A mower's front casters swivel and also sense lifting: when the nose comes off the ground, the caster must drop 8 mm and then be held. Please design the piece on the swivel axis that allows this, 60,000 a year.

Heights are from the bottom face of the lower bush. Two plain bushes, bore 8.24 mm, fill the space from 0 to 25. Below, a nylon fork has a bore from 0 down to -10.5, 7.92 mm at mid-length and drafted to 8.02 at both ends, and must turn and drop with your part. The wheel, radius 30, turns about a point 18 mm behind the axis and 41 below, so there is little room under the fork.

A magnet 8 mm across is glued on the top end, its underside at about 36 when the caster is loaded. A knock puts 110 N up and 75 N rearward on the wheel's axle. Mud and water reach the lower end.

Bending sets the diameter. At the lower bush the knock gives 110 × 18 + 75 × 41 = 5.1 N·m, which is about 100 MPa in a full 8 mm section. Stainless 304 yields above 200, so 8 mm holds, and it doesn't rust in the bush.

The pin goes up through the fork. Its head, 11.5 mm across but only 1.8 thick, carries the fork when the caster hangs, and still clears the wheel's rim by about 1 mm. The 8 mm shank is 0.08 mm over the fork's bore at mid-length and presses in there, and has 0.24 mm in the bushes to turn and fall freely.

The drop fixes the length. A groove for a retaining clip lies 43.5 mm above the head's seat, at 33, so the clip lands on the upper bush after exactly 8 mm. The groove, 7 mm in diameter, lies above both bushes, where there is no bending. The end runs on 2.8 mm to a flat that takes the magnet.

A plain headed shape like this is upset from wire, and the groove is then turned.

The part in CadQuery (millimetres):

```python
"""Caster stem, drawn upside down: z = 0 is the head's seat, at -10.5 in the brief's heights, and the shank points to -z.
BUSH_TOP and STEM_Z are heights on a scale that has the lower bush's bottom face at 79."""

import cadquery as cq

CASTER_DROP = 8
BUSH_TOP = 104
STEM_D = 8
STEM_Z = 68.5
STEM_PIN = (STEM_D, BUSH_TOP + CASTER_DROP - STEM_Z, 11.5, 7, 0.95)


def pin_profile(d, grip, head, groove, width=0.75):
    """A headed pin with a groove for an E-clip, as (r, z); the head bears on z = 0."""
    r, end = d / 2, -grip - 2.8
    return [(0, end), (r - 0.5, end), (r, end + 0.5), (r, -grip - width), (groove / 2, -grip - width), (groove / 2, -grip), (r, -grip), (r, 0), (head / 2, 0), (head / 2, 1.4), (head / 2 - 0.4, 1.8), (0, 1.8)]


profile = pin_profile(*STEM_PIN)

result = cq.Workplane("XZ").polyline(profile).close().revolve(360, (0, 0, 0), (0, 1, 0))
```
